A hanging satellite mock-up is lifted by this part, which joins the hanger at the top to the equipment deck at the bottom. Take the top face of the deck's collar as datum: its bore is 8.1 mm, opening to 8.7 mm at the face, and below the face come 10 mm of collar, a 3.04 mm plate, a 1.6 mm washer and a 9.2 mm high M8 lock nut tightened to 8 N m, while the hanger's lower face lies 138.5 mm above it, with an M10 thread engaged for 8 mm and locked from below by a 2 mm washer and an 8.4 mm nut. The pull is 100 N at most, indoors; a gyroscope stands 9.5 mm from the axis, the part must be held by a spanner while the lock nut is tightened, and one is needed a year.

The lock nut loads this part far more than the craft does. At 8 N m an M8 thread pulls about 5 kN, or 137 MPa over its 36.6 mm² stress area, against 100 N of hanging load. Free-cutting steel carries that and threads cleanly. It is turned and zinc plated.

The shank stays at 11.1 mm, the size of the bar. That leaves a shoulder over the M8 end which bears on 37.5 mm² of the collar, at 133 MPa, and it clears the gyroscope by 3.9 mm.

The lower end is 26.5 mm long. The stack and nut use 23.8 mm, so 2.7 mm shows past the nut. Only the last 15 mm is threaded, which starts the thread 3 mm before the nut.

The upper end has 22.5 mm of M10 thread, where hanger, washer and nut need 18.4 mm. Two flats, 9 mm apart, sit just below it for the spanner, above the equipment.

The part in build123d (millimetres):

```python
"""Rod. M8 below and M10 on top, with two flats to hold it by. Its lower end is z = 0, and the collar's top face is at z = 26.5."""

from build123d import *

HUB_M = 8
ROD_M, ROD_SHANK, ROD_L, ROD_CHAMFER = 10, 11.112, 173, 1
ROD_LOWER_END = 26.5
ROD_UPPER_END = 25.5
ROD_FLATS, ROD_FLAT_L, ROD_FLAT_Z = 9, 9, 136  # for a spanner
UP = (Align.CENTER, Align.CENTER, Align.MIN)
CUT = Mode.SUBTRACT


def block(width, depth, height, at, mode=Mode.ADD):
    """A box that stands with the middle of its base at a point."""
    with Locations(at):
        Box(width, depth, height, align=UP, mode=mode)


low, high, shank = HUB_M / 2, ROD_M / 2, ROD_SHANK / 2
with BuildPart() as rod:
    with BuildSketch(Plane.XZ):
        Polygon((0, 0), (low - ROD_CHAMFER, 0), (low, ROD_CHAMFER), (low, ROD_LOWER_END), (shank, ROD_LOWER_END), (shank, ROD_L - ROD_UPPER_END),
                (high, ROD_L - ROD_UPPER_END), (high, ROD_L - ROD_CHAMFER), (high - ROD_CHAMFER, ROD_L), (0, ROD_L), align=None)
    revolve(axis=Axis.Z)
    for side in (-1, 1):
        block(ROD_FLATS, ROD_SHANK, ROD_FLAT_L, (side * ROD_FLATS, 0, ROD_FLAT_Z), CUT)

result = rod.part
```
